In a servo motor's holding brake, 1.3 N m passes in both directions from the shaft to a phenolic friction disc that must slide 0.2 mm along the axis with little turning play. This link between them starts at z = 0 on a 14.02 mm shaft seat 10 mm long, where a 3 mm wide, 8 mm long key centred at z = 5 stands up to 8.2 mm from the axis. The disc's boss is 27 mm outside, spans z = 5.3 to 10.8 and can be broached to any bore with corner radii of 1 mm or more; a plate that does not turn, with a 15.5 mm hole, comes as near as z = 11.3. The brake runs dry at up to 100 °C, and 10,000 are built a year.

A hexagon suits this joint: six flats spread the torque over the soft phenolic and can be milled true to the bore. I take C45 bar, turn and bore it, mill the flats 19 mm across and broach the keyway.

The corners are turned down to 21.4 mm, so they clear the rounded corners of the disc's bore. A 1.5 mm lead-in helps the disc find the hexagon. The keyway lies under a corner, which leaves 1.5 mm between it and the nearest flat; under the middle of a flat only 1.1 mm would remain.

The 14 mm bore is pressed on the seat, 0.02 mm tight, and the key has 0.2 mm of room above it. The hub is 10 mm long and stays 1.3 mm clear of the plate that does not turn. A round collar of 3.5 mm remains at the front.

The model, in CadQuery:

```python
"""Brake hub."""

import math

import cadquery as cq

LEAD_IN = 0.5
HUB_SEAT_D = 14
HUB_L = 10
KEY_W = 3
KEY_ROOM = 1.4
HUB_AF = 19
HUB_CORNER_D = 21.4
HUB_COLLAR_L = 3.5


def brake_hub_profile():
    """Round the section: collar's face, rim, lead-in for the disc, bore."""
    bore, corner = HUB_SEAT_D / 2, HUB_CORNER_D / 2
    return [(bore + 0.3, 0), (corner - LEAD_IN, 0), (corner, LEAD_IN), (corner, HUB_L - 3 * LEAD_IN), (corner - 3 * LEAD_IN, HUB_L),
            (bore + 0.3, HUB_L), (bore, HUB_L - 0.3), (bore, 0.3)]


hub = cq.Workplane("XZ").polyline(brake_hub_profile()).close().revolve(360, (0, 0, 0), (0, 1, 0))

# six flats
flats = (
    cq.Workplane("XY")
    .workplane(offset=HUB_COLLAR_L)
    .circle(HUB_CORNER_D)
    .polygon(6, HUB_AF / math.cos(math.pi / 6))
    .extrude(HUB_L)
)
keyway = cq.Workplane("XY").box(HUB_SEAT_D / 2 + KEY_ROOM, KEY_W, HUB_L, centered=(False, True, False))

result = hub.cut(flats).cut(keyway)
```
